This hub holds the still inner ring of the main bearing under a laboratory robot's turning tower. Heights are from the ring's lower face.

- Inner ring: bore 152.4 mm, 9.525 mm high, 159 mm across at its top. The turning outer ring begins at 164.8 mm.
- Below: a fixed pulley bears on the ring's lower face. It has a centring recess of 131 mm bore, 3 mm deep. Six M4 screws come up through it on a 140 mm circle and end at 8.5 mm.
- Inside: a slip ring of 120 mm diameter.
- Above: the turntable turns at 12.5 mm.

The tower weighs about 19 kg, and someone may lean on it with 70 N m. Indoor, dry. One a robot, 150 a year.

The ring has to be clamped between hub and pulley, and centred on the pulley's axis. I turn the hub from 6061-T6 tube. Seat and pilot are cut in one chucking, so they share an axis.

The seat is 152.39 mm, just under the ring's bore. A lip of 157 mm holds the ring from above and stays inside its 159 mm edge. The underside stops 0.25 mm above the ring's lower face, so that the screws squeeze the ring and not hub against pulley. A pilot of 130.9 mm reaches 2.5 mm down into the recess.

The 126 mm bore leaves 3 mm round the slip ring. The top is at 12.0 mm, 0.5 mm under the turntable. Six M4 threads hold about 8 mm of screw each; 70 N m loads the worst with 4 x 70/(6 x 0.14) = 330 N.

CAD program (build123d, mm):

```python
"""Bearing hub."""

import math
from build123d import *

THIN_SECTION_BEARING_D = 152.4  # bore
THIN_SECTION_BEARING_B = 9.525  # width
BEARING_D = THIN_SECTION_BEARING_D
BEARING_B = THIN_SECTION_BEARING_B
INNER_LIP_R = 78.5
CLAMP_GAP = 0.25  # the screws bear on the bearing's rings, also when these are 0.13 narrow
HUB_BORE_R = 63
HUB_PILOT_R = 65.5
HUB_FLANGE = 2.5
RING_SCREW_R = 70
DOWN = (Align.CENTER, Align.CENTER, Align.MAX)
Z = Vector(0, 0, 1)


def polar(r, angle, *z):
    return (r * math.cos(math.radians(angle)), r * math.sin(math.radians(angle)), *z)


def ring(r, count, first=0):
    return [polar(r, first + 360 * k / count) for k in range(count)]


def facing(way, points, z=None):
    """Places whose z axis points that way; flat points lie at the height z."""
    return [Location(Plane((*p, z) if len(p) == 2 else p, z_dir=way)) for p in points]


def drilled(places, d, deep):
    with Locations(*places):
        Cylinder(d / 2, deep, align=DOWN, mode=Mode.SUBTRACT)


def revolved(*points):
    """A round body from its half section, as (radius, height)."""
    with BuildPart() as part:
        with BuildSketch(Plane.XZ):
            Polygon(*points, align=None)
        revolve(axis=Axis.Z)
    return part.part


HUB_SCREWS = ring(RING_SCREW_R, 6, 30)

seat, pilot = BEARING_D / 2 - 0.005, HUB_PILOT_R - 0.06
with BuildPart() as hub:
    add(revolved((HUB_BORE_R, -2.5), (pilot - 0.5, -2.5), (pilot, -2), (pilot, CLAMP_GAP), (seat - 0.5, CLAMP_GAP), (seat, CLAMP_GAP + 0.5), (seat, BEARING_B), (INNER_LIP_R, BEARING_B), (INNER_LIP_R, BEARING_B + HUB_FLANGE), (HUB_BORE_R, BEARING_B + HUB_FLANGE)))
    drilled(facing(Z, HUB_SCREWS, BEARING_B + HUB_FLANGE), 4, 20)

result = hub.part
```
